An upright slide module hangs on the front of a horizontal carriage. Design the plate between them, 300 a year. Zero is the centre of the carriage's four M4 threads (25 mm square, 7.6 mm deep), x to the right, y up.

The carriage's face is 48 mm high, centred on zero, and ends at x = 28.5. Beyond that a nut flange continues level with it, with a flat 26.5 mm high.

The upright beam is 40 mm wide, centred. Its back has two slots at x = ±10, 5.6 mm deep, with M4 nuts that can be set at any height, for M4 × 10 screws. Two 3 mm dowels stand out of it by 3.5 mm at x = 0, y = ±34. They must hold it square.

The plate goes on the carriage first, so the beam's screws have to be driven from behind. Load: 220 N down and 22 N m tipping forward.

Screws from behind can only pass above or below the carriage, which reaches to y = ±24. I put them at y = ±32, and that makes the plate 80 mm high. It is 60 mm wide and 10 mm thick, milled from 6061-T6 flat bar.

Weight should not hang on screw friction. Two ledges 2 mm high take the carriage between them: the upper one rests on it and sets the plate level, and the lower one has 0.15 mm of room. On the front, one dowel enters a reamed hole and the other a slot that points at it.

The screws into the carriage are sunk 4.4 mm, since the beam covers them. In tipping, the upper two carry about 270 N each. Those into the beam are sunk 5 mm from behind, which leaves 5 mm of plate, so an M4 × 10 stops short of the slot's floor.

A relief 0.5 mm deep keeps the right edge off the nut flange.

The model, in CadQuery:

```python
"""Adapter plate. z = 0 bears on the carriage, the top face carries the upright beam."""

import cadquery as cq

EDGE, CORNER_R = 0.5, 1                             # chamfers and corners of the milled pieces
LEAD_IN = 0.3                                       # chamfer of a channel or of a shallow seat
ROOM = 0.15                                         # a piece is pushed against one flank of its channel; this is left at the other
M4_CLEAR, M4_CBORE = 4.5, 7.5
M4_SINK = 4.4
DOWEL_SEAT_D, DOWEL_SEAT, DOWEL_SLOT = 3.02, 4, 0.8
DOWEL_DRILL_D, DOWEL_DRILL = 2.8, 4.5
BASE_SLOT_PITCH = 20
CARRIAGE_W = 48
CARRIAGE_L = 60
TOOL_AT = 31.5
TOOL_HOLES = 25
RELIEF_W, RELIEF_IN, RELIEF_H, RELIEF_R = 36, 4, 0.5, 7.5        # clears the nut's flange
ADAPTER_W, ADAPTER_H, ADAPTER_T = 60, 80, 10
ADAPTER_ROWS = 64
ADAPTER_DOWELS = [(0, -34), (0, 34)]                # they hold the upright beam square, and carry its weight
ADAPTER_RELIEF_AT = CARRIAGE_L - TOOL_AT - RELIEF_IN             # the adapter overhangs the nut's flange, and is relieved from here on
LEDGE_W, LEDGE_H = 3.5, 2                           # two ledges take the carriage between them; the upper one rests on it
SLOT_GRIP = 5                                       # plate under the head of an M4 x 10 in a T-nut


def dowel_seats(body, face, places, turn=0):
    """A reamed hole, and a slot that points at it."""
    return (
        body.copyWorkplane(face)
        .pushPoints(places[:1])
        .cboreHole(DOWEL_DRILL_D, DOWEL_SEAT_D, DOWEL_SEAT, DOWEL_DRILL)
        .copyWorkplane(face)
        .pushPoints(places[1:])
        .slot2D(DOWEL_SLOT + DOWEL_SEAT_D, DOWEL_SEAT_D, turn)
        .cutBlind(-DOWEL_SEAT)
    )


def channel(width, depth, datum):
    """The section of a channel for a piece of this width, from its floor up; the flank on the datum side locates the piece."""
    flank = (width + ROOM) / 2
    half = [(flank, 0), (flank, depth - LEAD_IN), (flank + LEAD_IN, depth)]
    points = half + [(-u, v) for u, v in reversed(half)]
    return cq.Workplane("YZ").polyline([(u - datum * ROOM / 2, v) for u, v in points]).close()


top = cq.Workplane("XY", origin=(0, 0, ADAPTER_T))
underside = cq.Workplane("YX")

ledges = (
    cq.Workplane("XY", origin=(0, 0, -LEDGE_H))
    .box(ADAPTER_W, CARRIAGE_W + 2 * LEDGE_W, LEDGE_H, centered=(True, True, False))
)
carriage = (
    channel(CARRIAGE_W, LEDGE_H, datum=-1)
    .extrude(ADAPTER_W, both=True)
    .rotate((0, 0, 0), (1, 0, 0), 180)
)
relief = (
    cq.Workplane("XY")
    .box(RELIEF_W, RELIEF_W, RELIEF_H, centered=(False, True, False))
    .edges("|Z").fillet(RELIEF_R)
    .translate((ADAPTER_RELIEF_AT, 0, 0))
)

part = (
    cq.Workplane("XY")
    .box(ADAPTER_W, ADAPTER_H, ADAPTER_T, centered=(True, True, False))
    .edges("|Z").fillet(CORNER_R)
    .faces(">Z").edges().chamfer(EDGE)
    .union(ledges)
    .cut(carriage)
    .cut(relief)
    .copyWorkplane(top)
    .rarray(TOOL_HOLES, TOOL_HOLES, 2, 2)
    .cboreHole(M4_CLEAR, M4_CBORE, M4_SINK)
    .copyWorkplane(underside)
    .rarray(ADAPTER_ROWS, BASE_SLOT_PITCH, 2, 2)
    .cboreHole(M4_CLEAR, M4_CBORE, ADAPTER_T - SLOT_GRIP)
)

result = dowel_seats(part, top, ADAPTER_DOWELS, turn=90)
```
